A battery lies loose on the floor plate of a lifter's control box and has to be held down. Measurements are from the battery's centre, and heights from the plate.
- The battery weighs 5.5 kg and measures 167 mm (x) by 181 mm (y) by 77 mm high.
- Its two terminals stick out of one x side, at 70 mm on either side of the middle, 58 mm up. Keep 10 mm away from them.
- A 6 mm foam pad goes on top, to be squeezed to 4 mm.
- Jolts of 2 g in any direction: about 110 N.
- The plate can take M5 studs anywhere within 110 mm in x.
- The battery is changed from above with one spanner.
- Dry, apart from condensation; 40 a year.

One part should stop the battery in all directions, so I fold a hat with a lip at each end. It is cut as a cross from 2 mm 5052 sheet and bent; at 40 a year no tool is worth making.

The main strap is 60 mm wide and crosses in x. Its legs are 168 mm apart inside, half a millimetre clear on each side. At 30 mm from the middle they stay well away from the terminals. The top's underside is at 81 mm: 77 for the battery and 4 for the squeezed foam, which keeps it pressed down.

Two arms, 40 mm wide, run out in y and turn down in lips 182 mm apart inside. They overlap the battery's ends by 16 mm, enough to stop 110 N of sideways push. Each foot has a 6.6 mm hole at 100 mm for an M5 stud, reached from above. The radii are 2 mm inside, so the sheet bends without cracking.

The model, in CadQuery:

```python
"""Battery clamp. A hat over the battery, with a lip at each of its ends."""

import cadquery as cq

M6 = (6, 1)
CLEAR = {M6: 6.6}
SHEET_T = 2
BATTERY_W = 167
BATTERY_L = 181
BATTERY_T = 77
HOLDER_W = 60
HOLDER_FOOT = 24
HOLDER_ARM = 40
HOLDER_LIP = 22
FOAM_SQUEEZED = 4
HOLDER_GAP, HOLDER_SPAN = BATTERY_W + 1, BATTERY_L + 1
HOLDER_STUD_X = HOLDER_GAP / 2 + 16


def bend(body, radius, *corners):
    """Round the edges along Y at each (x, z), on both sides of the middle."""
    def at_corner(edge):
        c = edge.Center()
        return any(abs(abs(c.x) - x) < 0.01 and abs(c.z - z) < 0.01 for x, z in corners)

    return body.edges("|Y").filter(at_corner).fillet(radius)


HOLDER_RISE = BATTERY_T + FOAM_SQUEEZED + SHEET_T

t = SHEET_T
leg, lip, toe = HOLDER_GAP / 2, HOLDER_SPAN / 2, HOLDER_GAP / 2 + t + HOLDER_FOOT  # inner faces of leg and lip
under = HOLDER_RISE - t
lip_end = HOLDER_RISE - HOLDER_LIP

hat = (
    cq.Workplane("XZ")
    .polyline([
        (-toe, 0), (-leg, 0), (-leg, under), (leg, under), (leg, 0), (toe, 0),
        (toe, t), (leg + t, t), (leg + t, HOLDER_RISE),
        (-leg - t, HOLDER_RISE), (-leg - t, t), (-toe, t),
    ])
    .close()
    .extrude(HOLDER_W / 2, both=True)
)
hat = bend(hat, 2 * t, (leg, 0), (leg + t, HOLDER_RISE))
hat = bend(hat, t, (leg + t, t), (leg, under))

arms = (
    cq.Workplane("XZ")
    .polyline([
        (-lip - t, lip_end), (-lip, lip_end), (-lip, under), (lip, under),
        (lip, lip_end), (lip + t, lip_end), (lip + t, HOLDER_RISE), (-lip - t, HOLDER_RISE),
    ])
    .close()
    .extrude(HOLDER_ARM / 2, both=True)
)
arms = bend(arms, 2 * t, (lip + t, HOLDER_RISE))
arms = bend(arms, t, (lip, under))

stud_holes = (
    cq.Workplane("XY")
    .pushPoints([(-HOLDER_STUD_X, 0), (HOLDER_STUD_X, 0)])
    .circle(CLEAR[M6] / 2)
    .extrude(t)
)

result = hat.union(arms.rotate((0, 0, 0), (0, 0, 1), 90)).cut(stud_holes)
```
